Design the trough that an energy chain lies in beside a robot track. Two equal pieces lie end to end.

- Datum: track middle, x along the track; y from the chain's centre line.
- The chain is 76 wide and 36 high, and its bend travels out to x = −1,631. A cable clip sits at x = 640.5, y = −32, on an M5 screw.
- Support arms at x = −1,320.5, −820.5, −159.5 and 340.5, each with two M5 threads at y = ±47.
- The chain's fixed end is 106 wide, with M5 screws at x = 32, y = ±47.
- The track's beam is 75 from the chain's centre line.
- Load: two layers of filled chain, about 44 N a metre.
- Indoors; learners may touch the edges.
- 60 pieces a year.

The trough has to reach from −1,631 to beyond 640 mm. Two pieces of 1,160 mm with a 1 mm gap span −1,650.5 to 670.5 and keep 20 mm beyond the bend.

Each is 2 mm S235 sheet, laser-cut and bent to a channel 120 wide and 30 high. The flat floor between the bends is 112 mm, so the 106 mm chain end lies flat. The sides keep the chain from wandering and stiffen the floor. With the tray's own 27 N a metre, the 330 mm overhang carries 71 × 0.33² / 2 = 3.9 N m, which is about 4 N/mm² at the top of the sides.

Both pieces have the same holes, 5.5 mm for M5: four for the arms, two for the chain end and one for the clip. The last three stay empty in the left piece, which saves a second part. The top corners of the sides are rounded to 5 mm in the blank: left square, each piece would have four sharp 2 mm edges there, where learners may touch them. Exposed edges are brushed by 0.25 mm, round these corners too.

CAD program (build123d, mm):

```python
"""Chain tray: one piece, with x from its own middle and z up from the floor's underside.

The middles of the two pieces lie at x = -1070.5 and 90.5 from the track's middle.
"""

import math
from typing import NamedTuple
from build123d import *

WAYS = {"+X": (1, 0, 0), "-X": (-1, 0, 0), "+Y": (0, 1, 0), "-Y": (0, -1, 0), "+Z": (0, 0, 1), "-Z": (0, 0, -1)}
PITCH = {3: 0.5, 4: 0.7, 5: 0.8, 6: 1, 8: 1.25, 10: 1.5, 12: 1.75, 16: 2}  # ISO 261, coarse
TAP_DRILL = {3: 2.5, 4: 3.3, 5: 4.2, 6: 5, 8: 6.8, 10: 8.5, 12: 10.2}
CLEARANCE = {3: 3.4, 4: 4.5, 5: 5.5, 6: 6.6, 8: 9, 10: 11, 12: 14, 16: 18}
HEAD = {3: 5.5, 4: 7, 5: 8.5, 6: 10, 8: 13, 10: 16, 12: 18}  # ISO 4762
CLOSE = 0.02  # tolerance for picking edges by their length
LEAD_IN = 0.5
BRUSHED = 0.25
PORT, PORT_PITCH, PORT_THREAD = 10, 1, 11  # M10 x 1, for a DIN 71412 grease nipple or a DIN 906 plug


class Holes(NamedTuple):
    """Like holes in the face that looks toward `side` at `level`; `at` holds their other two coordinates."""
    side: str
    level: float
    at: list
    d: float
    depth: float
    kind: str = "drill"  # drill, flat (bottom), ream, tap, seat (a round pocket that fits), back (faced from behind), port (for grease)
    through: bool = False
    sink: tuple = ()  # counterbore: diameter, depth
    lie: Location = Location()  # of a slanted face

    def spots(self, lift=0.0):
        """A place for each hole, `lift` above the face, with Z out of the metal."""
        axis, out = "XYZ".index(self.side[1]), Vector(WAYS[self.side])
        across = (0, 1, 0) if axis == 0 else (1, 0, 0)
        return [self.lie * Location(Plane(Vector(*p[:axis], self.level, *p[axis:]) + out * lift, across, out)) for p in self.at]


class Pocket(NamedTuple):
    """A milled recess in the face that looks toward +Z or -Z of `plane`, at `level`."""
    side: str
    level: float
    outline: Sketch
    depth: float
    plane: Plane = Plane.XY


def cleared(side, level, at, thread, depth, sunk=0):
    return Holes(side, level, at, CLEARANCE[thread], depth, "drill", True, (HEAD[thread] + 1, sunk) if sunk else ())


def row(pitch, count, centre=0):
    return [centre + pitch * (k - (count - 1) / 2) for k in range(count)]


def corners(length, width, centre=(0, 0)):
    return [(x, y) for x in row(length, 2, centre[0]) for y in row(width, 2, centre[1])]


def moved(place, points):
    return [tuple((place * Pos(*p)).position)[:2] for p in points]


def shape(points, radius=0):
    turning = sum(a[0] * b[1] - a[1] * b[0] for a, b in zip(points, [*points[1:], points[0]]))
    with BuildSketch() as outline:
        Polygon(*(points if turning > 0 else points[::-1]), align=None)
        if radius:
            fillet(outline.vertices(), radius)
    return outline.sketch


TRAY_LENGTH = 1160
TRAY_W = 120
TRAY_H = 30
TRAY_T = 2
TRAY_R = 5  # of the sides' top corners, which learners may touch
TRAY_X = row(TRAY_LENGTH + 1, 2, -490)  # middles of the two pieces, from the track's middle; the left one carries the chain's bend at the end of the travel
TRAY_ARM_PITCH = 500
TRAY_LINE = [(s * (TRAY_W - TRAY_T) / 2, z) for s, z in ((-1, TRAY_H), (-1, TRAY_T / 2), (1, TRAY_T / 2), (1, TRAY_H))]
TRAY_BOLTS = corners(TRAY_ARM_PITCH, 94)
CHAIN_FIXED_X = 0
CHAIN_END_BOLTS = [(32, y) for y in row(94, 2)]
TRAY_CLIP = (TRAY_LENGTH / 2 - 30, -32)
SIDES = {"+Z": 1, "-Z": -1}
TRAY_HOLES = {
    "arms": cleared("+Z", TRAY_T, TRAY_BOLTS, 5, TRAY_T),
    "fittings": cleared("+Z", TRAY_T, [*moved(Pos(CHAIN_FIXED_X - TRAY_X[1], 0), CHAIN_END_BOLTS), TRAY_CLIP], 5, TRAY_T)}
CUT = Mode.SUBTRACT
ALONG_X = Plane.YZ  # a sketch's x and y are Y and Z


def slab(outline, low, high, mode=Mode.ADD, plane=Plane.XY, taper=0):
    """Extrudes an outline between two levels of a plane."""
    extrude(plane.offset(low) * outline, amount=high - low, dir=plane.z_dir, taper=taper, mode=mode)


def turned(profile, mode=Mode.ADD, plane=Plane.XY):
    """Revolves (radius, level) points about a plane's normal."""
    revolve(plane.location * (Plane.XZ * shape(profile)), Axis(plane.origin, plane.z_dir), mode=mode)


def hole_profile(holes):
    radius, depth = holes.d / 2, holes.depth
    mouth, floor = [(radius, 0)], [(radius, -depth), (0, -depth)]
    if holes.sink:
        mouth = [(holes.sink[0] / 2, 0), (holes.sink[0] / 2, -holes.sink[1]), (radius, -holes.sink[1])]
    if holes.kind == "seat":
        mouth = [(radius + LEAD_IN, 0), (radius, -LEAD_IN)]
    if holes.kind in ("tap", "ream", "port") and not holes.through:
        pilot, end = pilot_hole(holes)
        depth = PORT_THREAD if holes.kind == "port" else depth
        floor = [(radius, -depth), (pilot / 2, -depth), (pilot / 2, -end), (0, -end - 0.3 * pilot)]
    return [(0, 0), *mouth, *floor]


def pilot_hole(holes):
    """Diameter and depth that are drilled ahead of a tap or reamer."""
    if holes.kind == "tap":
        return TAP_DRILL[holes.d], holes.depth + 2 * PITCH[holes.d]
    if holes.kind == "port":
        return PORT - PORT_PITCH, holes.depth
    return (holes.d - 0.2 if holes.d <= 13 else round(holes.d, 1) - 0.5), holes.depth + 1


def machine(*features):
    """Cuts holes, seats and pockets."""
    for feature in features:
        if isinstance(feature, Pocket):
            slab(feature.outline, *sorted((feature.level, feature.level - SIDES[feature.side] * feature.depth)), CUT, feature.plane)
            continue
        with BuildPart(mode=Mode.PRIVATE) as cutter:
            turned(hole_profile(feature))
        with Locations(*feature.spots()):
            add(cutter.part, mode=CUT)


def strip(points, thickness):
    """The section of a bent sheet along its middle line, with an inside radius of one thickness."""
    with BuildSketch() as section:
        with BuildLine():
            middle = FilletPolyline(*points, radius=1.5 * thickness, mode=Mode.PRIVATE).wire()
            left, right = (middle.offset_2d(thickness / 2, side=s, closed=False) for s in (Side.LEFT, Side.RIGHT))
            add([left, right])
            for end in (left @ 0, left @ 1):
                Line(end, min((right @ 0, right @ 1), key=lambda p: (p - end).length))
        make_face()
    return section.sketch


with BuildPart() as tray:
    slab(strip(TRAY_LINE, TRAY_T), *row(TRAY_LENGTH, 2), plane=ALONG_X)
    fillet(tray.edges().filter_by(Axis.Y).group_by(Axis.Z)[-1], TRAY_R)
    # The chamfer runs on round these corners; the edges as long as the sheet is thick are only seams where flat meets round
    cut_faces = tray.faces().filter_by(Axis.X) + tray.faces().group_by(Axis.Z)[-1]
    chamfer([edge for edge in cut_faces.edges() if not math.isclose(edge.length, TRAY_T, abs_tol=CLOSE)], BRUSHED)
    machine(*TRAY_HOLES.values())

result = tray.part
```
